A clamp lever, 5.8 mm thick with a 10 mm bore, swings 5 degrees on a ground, hardened sleeve of 7.96 mm. It works in a slot 7 mm high. Design the bearing that goes into the lever from each face, two to a lever.

It has to carry the lever on the sleeve, keep its steel faces off the aluminium cheeks, and stay on the lever while that is slid into the slot. In a hard stop the pair carries 1.25 kN; otherwise movement is slow and greased, with some oil and fine debris about. We'd rather not ream after fitting. The product has two levers, so 800 a year.

One flanged bush does both jobs, and a press fit keeps it from dropping out. The body is 10.04 mm across, 0.04 tight in the lever. Its bore is reamed to 8.05 and should close by about 0.03 when pressed in, which leaves 0.06 mm on the sleeve without a second reaming.

The flange is 0.5 mm thick and 13 mm across. Two of them make the lever 6.8 mm thick, with 0.2 mm of play in the slot. The body goes 2.5 mm deep, so a pair fits into 5.8 mm without meeting.

In a hard stop the pair bears about 1,250 / (8 × 5.4) = 29 MPa, which phosphor bronze takes at this slow, small swing. It is turned from bar, with 0.3 mm chamfers to start it on the lever and the sleeve.

CAD program (OpenSCAD, mm):

```openscad
// Thrust bush.

$fn = 96;
eps = 0.01;

small_lead = 0.3;
bush_d = 10;
bush_press = 0.04;
bush_l = 3;
bush_flange_d = 13;
bush_flange_t = 0.5;
bush_bore_d = 8.05;  // loose; pressed in, it closes by 0.03 and leaves 0.06 of play on the sleeve

// A hole down from the origin, right through, with a lead-in so wide at its mouth.
module drill(d, depth, mouth = 0, angle = 90) {
    translate([0, 0, -depth - eps])
        cylinder(h = depth + 2 * eps, d = d);
    if (mouth > 0) {
        slope = tan(angle / 2);
        lead = mouth / slope;
        translate([0, 0, -lead])
            cylinder(h = lead + eps, r1 = d / 2, r2 = d / 2 + mouth + eps * slope);
    }
}

module bush() {
    r = (bush_d + bush_press) / 2;
    bottom = bush_flange_t - bush_l;

    difference() {
        rotate_extrude()
            polygon([
                [0, bottom],
                [r - small_lead, bottom],
                [r, bottom + small_lead],
                [r, 0],
                [bush_flange_d / 2, 0],
                [bush_flange_d / 2, bush_flange_t],
                [0, bush_flange_t]
            ]);
        translate([0, 0, bush_flange_t])
            drill(bush_bore_d, bush_l, small_lead);
    }
}

bush();
```
